A powered arm supports the wearer's upper arm through this cuff, and reads the wearer's effort from it. It must therefore hang on one load cell and touch nothing else fixed.

The limb is 86 mm across, to be lined with 3 mm felt. Distances along it run from the cell's free tip toward the elbow. The cell's face lies 56 mm from the limb's axis, with its centreline 4 mm to one side. It is 20 mm wide, with four M3 threads 4 and 12 mm behind the tip and 11 mm apart across. From 16 mm behind the tip the face is cut back by 0.3 mm, along the cell's bending part. The arm's housing begins 64 mm from the limb's axis. The elbow axis is at 112 mm; stay 35 mm short of it.

A 30 × 1.5 mm strap, centred at 18 mm, closes the cuff. The load is 20 N, continuous, and the limb goes in from the open side. It is worn over clothing indoors. Yearly need: 150.

I print it in sintered PA12: a curved trough with a boss and strap loops in one piece, at a number that would never repay a mould.

The trough is 100 mm long with a 4 mm wall on a 46 mm inner radius, which leaves 43 mm inside the felt. It wraps 227°. The mouth is then 84 mm wide, so a soft 86 mm limb passes with a light squeeze. The corners are rounded to 26 mm.

A flat boss rises to the cell's face and bears only on its last 16 mm, so the cell's bending part stays free. The screw heads sit under 5 mm of nylon. Holes of 5 mm in the opposite wall let a driver reach them before the felt is glued in. A swell on the back, kept 0.5 mm below the cell's face, stiffens the trough beside the boss.

Two loops hold the strap in slots 32 mm wide and 2 mm high. At 53.8 mm radius they stay well clear of the housing.

The model, in CadQuery:

```python
"""Upper cradle. The limb's axis is z, which runs toward the elbow, with the cell's free tip at z = 178; y points to the cell, and the mouth faces -x."""

import math
import cadquery as cq

CLEAR = {2: 2.4, 2.5: 2.9, 3: 3.4, 4: 4.5}
CELL_SIZE, CELL_ALONG, CELL_ACROSS = (50, 20, 10), (38, 46), (-5.5, 5.5)
CELL_PAD = 16
UPPER_CELL = (128, 4)
PAD_T, PAD_END, CRADLE_FLOOR, STRAP_T, STRAP_W = 3, 70, 5, 1.5, 30  # a pad ends short of its cradle's screws
CENTRE, R, WALL, X, SPAN = (8, -66), 50, 4, (152, 252), (-112, 115)
STRAP_X, CORNER, LOOPS, UNDER = 196, 26, (-48, 16), -10.5
RIB_AT, RIB_H, RIB_R, RIB_X = 61, 7, 44, (158, 179)
DRIVER_D, SCREW_SEAT = 5, 6.2  # a driver reaches the cradle's screws through its far wall


def polar(r, angle):
    return r * math.cos(math.radians(angle)), r * math.sin(math.radians(angle))


def sector(r0, r1, a0, a1, z0, z1):
    """Part of a ring, counterclockwise from a0 to a1, drawn out from z0 to z1."""
    middle = (a0 + a1) / 2
    profile = (
        cq.Sketch()
        .arc(polar(r0, a0), polar(r0, middle), polar(r0, a1))
        .arc(polar(r1, a0), polar(r1, middle), polar(r1, a1))
        .segment(polar(r0, a0), polar(r1, a0))
        .segment(polar(r0, a1), polar(r1, a1))
        .assemble()
    )
    return cq.Workplane("XY", origin=(0, 0, z0)).placeSketch(profile).extrude(z1 - z0)


def slab(x, y, z):
    return cq.Workplane("XY").box(x[1] - x[0], y[1] - y[0], z[1] - z[0], centered=False).translate((x[0], y[0], z[0]))


def trough():
    """Part of a tube with rounded corners."""
    part = sector(R - WALL, R, *SPAN, *X)
    for angle, turn in zip(SPAN, (-1, 1)):
        for z, way in zip(X, (-1, 1)):
            out = polar(1, angle - turn * math.degrees(CORNER / R)) + (0,)
            plane = cq.Plane(origin=(0, 0, z - way * CORNER), xDir=(0, 0, 1), normal=out)
            rounding = cq.Workplane(plane).circle(CORNER + 0.05).extrude(R + 1)
            waste = (
                cq.Workplane(plane)
                .moveTo(way * CORNER, -turn * CORNER)
                .rect(2 * CORNER - 2, 2 * CORNER - 2)
                .extrude(R + 1)
                .cut(rounding)
            )
            part = part.cut(waste)
    return part


def make_upper_cradle():
    """A printed trough with two strap loops, and a boss that hangs on the free end of its load cell."""
    x, y = UPPER_CELL[1] - CENTRE[0], -CELL_SIZE[2] - CENTRE[1]
    end, half, out = UPPER_CELL[0] + CELL_SIZE[0], CELL_SIZE[1] / 2, R + STRAP_T

    rib = (
        cq.Workplane("XY", origin=(0, 0, RIB_X[0]))
        .center(*polar(R + RIB_H - RIB_R, RIB_AT))
        .circle(RIB_R)
        .extrude(RIB_X[1] - RIB_X[0])
        .intersect(sector(R - 1, 2 * R, *SPAN, *RIB_X))
        .cut(slab((-60, 60), (UNDER - CENTRE[1], 80), X))
    )
    part = trough().union(rib)
    part = part.union(sector(R - WALL - PAD_T, R - 1, PAD_END + 1, SPAN[1] - 6, *RIB_X))  # comes level with the pad

    for angle in LOOPS:
        reach = STRAP_W / 2
        part = part.union(sector(R - 1, out + 2.3, angle - 5, angle + 5, STRAP_X - reach - 4, STRAP_X + reach + 4))
        part = part.cut(sector(R, out + 0.5, angle - 6, angle + 6, STRAP_X - reach - 1, STRAP_X + reach + 1))

    bore = cq.Workplane("XY", origin=(0, 0, X[0])).circle(R - WALL / 2).extrude(X[1] - X[0])
    part = part.union(slab((x - half, x + half), (R / 2, y), (end - CELL_PAD - 0.5, end + 0.5)).cut(bore))

    for along in CELL_ALONG:
        for across in CELL_ACROSS:
            for d, deep, depth in ((CLEAR[3], 0, 20), (SCREW_SEAT, CRADLE_FLOOR, 20), (DRIVER_D, 20, 2 * R)):
                mouth = cq.Plane(origin=(x + across, y - deep, UPPER_CELL[0] + along), xDir=(0, 0, -1), normal=(0, -1, 0))
                part = part.cut(cq.Workplane(mouth).circle(d / 2).extrude(depth))
    return part


result = make_upper_cradle()
```
